Between a robot's elbow and its rotating forearm stands a fixed ring that supports the roll reducer and holds its shaft seal. From the elbow's neck face, 100 mm across, the reducer's 74 mm body passes through; its flange, 95 mm across and 8 mm thick, must seat 11.5 mm out, and twelve M3 screws on an 84 mm circle go through flange and ring into the neck. A 4 mm dowel stands 5 mm out of the neck on an 82 mm circle, on the left, midway between two screws. The rotating collar, also 100 mm across, begins at 29 mm, and its 80 mm skirt runs in an 80 × 96 × 5 lip seal. Used grease leaves the reducer's body 6 mm out, on top. Tilt reaches 140 N m and torque 52 N m, coolant sprays the outside, and 400 rings are needed a year.

Everything here is round and concentric, so I turn the ring from 6061-T6 and paint the outside. It is 100 mm across to match neck and collar, and 28.5 mm long, which leaves a 0.5 mm running gap.

The first 11.5 mm is solid from the 74 mm bore outward and carries the reducer's flange. The twelve screws clamp flange, ring and neck together. Tilt adds 4 × 140 / (12 × 0.084) = 556 N to the worst screw, which an M3 of class 12.9 carries within its preload.

Beyond that the ring opens to 95.2 mm round the flange and to 96 mm for the seal. The wall there is only 2 mm, but it holds nothing except the seal.

An O-ring groove in the rear face lies outside the screws, so they stay dry. A radial M4 hole meets the grease outlet and takes a plug. A dimple on the left marks the joint's zero.

The model, in CadQuery:

```python
"""J4 ring. Stands on the neck, under the reducer's flange, and carries the J4 seal.

Drawn with the neck's face at z = 0 and z toward the forearm. On the robot y points up and x to the left, so the plug is on top, and the zero mark on the left.
"""

import math
import cadquery as cq

LEAD = 0.5  # lead-in chamfer
CLEAR = {2.5: 2.9, 3: 3.4, 4: 4.5, 5: 5.5, 6: 6.6, 8: 9, 10: 11}
DOWEL_DEPTH = 5.5
DOWEL_FREE = 4.02
CORD, GROOVE_W, GROOVE_DEPTH = 1.5, 2, 1.15  # O-rings, squeezed by 23 %
DIMPLE = (3, 0.5)  # zero marks
GEAR4_OD, GEAR4_LENGTH, GEAR4_FLANGE = 74, 44.5, (95, 19)
SCREW_PCD, SCREW_M, SCREW_COUNT = 84, 3, 12
TUBE_R, NECK_X = 50, 69
J4_BACK = 55
RING_L = 28.5
J4_SEAL, RING_DOWEL_PCD, TUBE_RING, RING_PLUG_X = (80, 96, 5), 82, 90, 6

J4_OUTPUT = J4_BACK + GEAR4_LENGTH
RING_WEB = J4_OUTPUT - GEAR4_FLANGE[1] - NECK_X
RING_MARK = (TUBE_R, 0, RING_L - J4_SEAL[2] - DIMPLE[0])
RING_PLUG = (0, TUBE_R, RING_PLUG_X)


def spun(points):
    """The solid that a half section (radius, z) sweeps round z."""
    return cq.Workplane("XZ").polyline(points).close().revolve(360, (0, 0), (0, 1))


def point(d, angle=140):
    """The height of a drill's point."""
    return d / 2 / math.tan(math.radians(angle / 2))


def ream(d, depth):
    """A blind pin hole with a broken mouth; the drill goes 1 deeper than the reamer."""
    pilot = round(d - 0.2, 1)
    return spun([
        (0, 0),
        (d / 2 + 0.3, 0),
        (d / 2, 0.3),
        (d / 2, depth),
        (pilot / 2, depth),
        (pilot / 2, depth + 1),
        (0, depth + 1 + point(pilot)),
    ])


def groove_d(o_ring):
    """Inside and outside."""
    return o_ring + CORD - GROOVE_W, o_ring + CORD + GROOVE_W


def dimple():
    d, depth = DIMPLE
    return spun([(0, 0.3), (d / 2, 0.3), (d / 2, -depth), (0, -depth - point(d, 118))])


def ring_section():
    inner, recess, seat, floor = GEAR4_OD / 2, GEAR4_FLANGE[0] / 2 + 0.1, J4_SEAL[1] / 2, RING_L - J4_SEAL[2]
    return [
        (inner, LEAD),
        (inner + LEAD, 0),
        (TUBE_R - LEAD, 0),
        (TUBE_R, LEAD),
        (TUBE_R, RING_L - 0.3),
        (TUBE_R - 0.3, RING_L),
        (seat + LEAD, RING_L),
        (seat, RING_L - LEAD),
        (seat, floor),
        (recess, floor),
        (recess, RING_WEB),
        (inner + LEAD, RING_WEB),
        (inner, RING_WEB - LEAD),
    ]


small, large = groove_d(TUBE_RING)
groove = cq.Workplane("XY").circle(large / 2).circle(small / 2).extrude(GROOVE_DEPTH)

screw_holes = (
    cq.Workplane("XY")
    .polarArray(SCREW_PCD / 2, 180 / SCREW_COUNT, 360, SCREW_COUNT)
    .circle(CLEAR[SCREW_M] / 2)
    .extrude(RING_WEB)
)

dowel_hole = ream(DOWEL_FREE, DOWEL_DEPTH).translate((RING_DOWEL_PCD / 2, 0, 0))
plug_hole = cq.Workplane("XZ", origin=RING_PLUG).circle(4 / 2).extrude(TUBE_R - GEAR4_OD / 2 + 0.5)
mark = dimple().rotate((0, 0, 0), (0, 1, 0), 90).translate(RING_MARK)

result = (
    spun(ring_section())
    .cut(groove)
    .cut(screw_holes)
    .cut(dowel_hole)
    .cut(plug_hole)
    .cut(mark)
)
```
